A pool vacuum's handle is a 32 mm tube with a 1.6 mm wall, and a spring strip inside it carries four of these studs out through 7.3 mm holes: the upper pair is pressed by finger and thumb, the lower pair locks the handle in its socket. From the tube's axis, the strip's outer face lies at 12.4 mm for the upper pair and 13.7 mm for the lower; the strip is 0.8 mm thick with 4.1 mm holes, and the socket's bore is about 16.5 mm in radius, with slots 7.5 mm wide. If the clamp works loose, the lower pair alone carries the flooded tool, 10 N each. That makes 200,000 studs a year, in chlorinated water.

One stud serves both places, so there is one mould and nothing to mix up. It is 7 mm across and stands 5.75 mm off the strip. The upper pair then shows 2.2 mm outside the tube for the fingers. The lower pair, on a strip that lies further out, reaches 3 mm into the socket's slots.

The 7 mm body has 0.15 mm a side in the tube's hole, and its outer edge is rounded by 0.6 mm.

I fix it without a screw. A 4 mm stem passes the strip, and a hot punch rolls its end over to a rim 5.6 mm across and 0.8 mm thick. Moulded on, such a rim would be 1.5 mm too wide for the strip's 4.1 mm hole. So the program draws the stud as it leaves the mould, with a straight 4 mm stem, 2.5 mm long from the shoulder: 0.8 mm for the strip, and 1.7 mm that holds the rim's 16 mm³. A 2 mm bore up the stem makes it easy to spread, and stops 2 mm short of the stud's face, which stays closed. Acetal slides in the hole without grease and does not rust. Chlorine does attack it slowly, and sunlight makes plain grades brittle, so I mould it in a UV-stabilised copolymer, and the manual must ask for a rinse in fresh water after use. Both stand at the head of the program. At 10 N the stud is hardly loaded.

The part in CadQuery (millimetres):

```python
"""Handle stud, as moulded. Its origin is on the strip's face; the hollow stem is straight until it is staked over behind the strip.
UV-stabilised acetal copolymer; the manual must ask for a rinse in fresh water after use."""

import math
import cadquery as cq

THIN = 2  # inner mouldings
TUBE_D = 32
TUBE_WALL = 1.6
RELEASE_Z = 438
STUD_D = 7
STUD_OUT = 2.2
LOCK_Z = 391.5
CLIP_TOP = 479
CLIP_W = 9
CLIP_T = 0.8
CLIP_SPLAY = 1.5  # of each leg, so that the bow stands clear of the tube and the feet alone bear on it
STEM_D, STEM_BORE, STAKE_L = 4, 2, 1.7  # the stem's end behind the strip, staked to a rim 5.6 across and 0.8 thick


def polar(r, angle):
    return r * math.cos(math.radians(angle)), r * math.sin(math.radians(angle))


CLIP_Y = math.sqrt((TUBE_D / 2 - TUBE_WALL) ** 2 - (CLIP_W / 2) ** 2) + 0.1  # the edges of its feet press on the tube
CLIP_FOOT, (SPLAY_COS, SPLAY_SIN) = LOCK_Z - CLIP_W / 2, polar(1, CLIP_SPLAY)
CLIP_R = (CLIP_Y * SPLAY_COS - (CLIP_TOP - CLIP_FOOT) * SPLAY_SIN) / (1 - SPLAY_SIN)  # outside of the bow
CLIP_ROOT = CLIP_TOP - CLIP_R


def down_leg(y, z):
    """How far a place lies down the spring's leg from the end of its bow."""
    return (CLIP_ROOT - z) * SPLAY_COS + y * SPLAY_SIN


STUD_SEAT_Y = CLIP_R * SPLAY_COS + down_leg((TUBE_D - TUBE_WALL) / 2, RELEASE_Z) * SPLAY_SIN
STUD_L = TUBE_D / 2 + STUD_OUT - STUD_SEAT_Y

r, stem, bore, back = STUD_D / 2, STEM_D / 2, STEM_BORE / 2, -CLIP_T - STAKE_L
stud = (
    cq.Workplane("XZ")
    .polyline([(0, STUD_L), (r, STUD_L), (r, 0), (stem, 0), (stem, back), (bore, back),
               (bore, STUD_L - THIN), (0, STUD_L - THIN)])
    .close()
    .revolve(360, (0, 0, 0), (0, 1, 0))
    .faces(">Z").edges().fillet(0.6)
)

result = stud
```
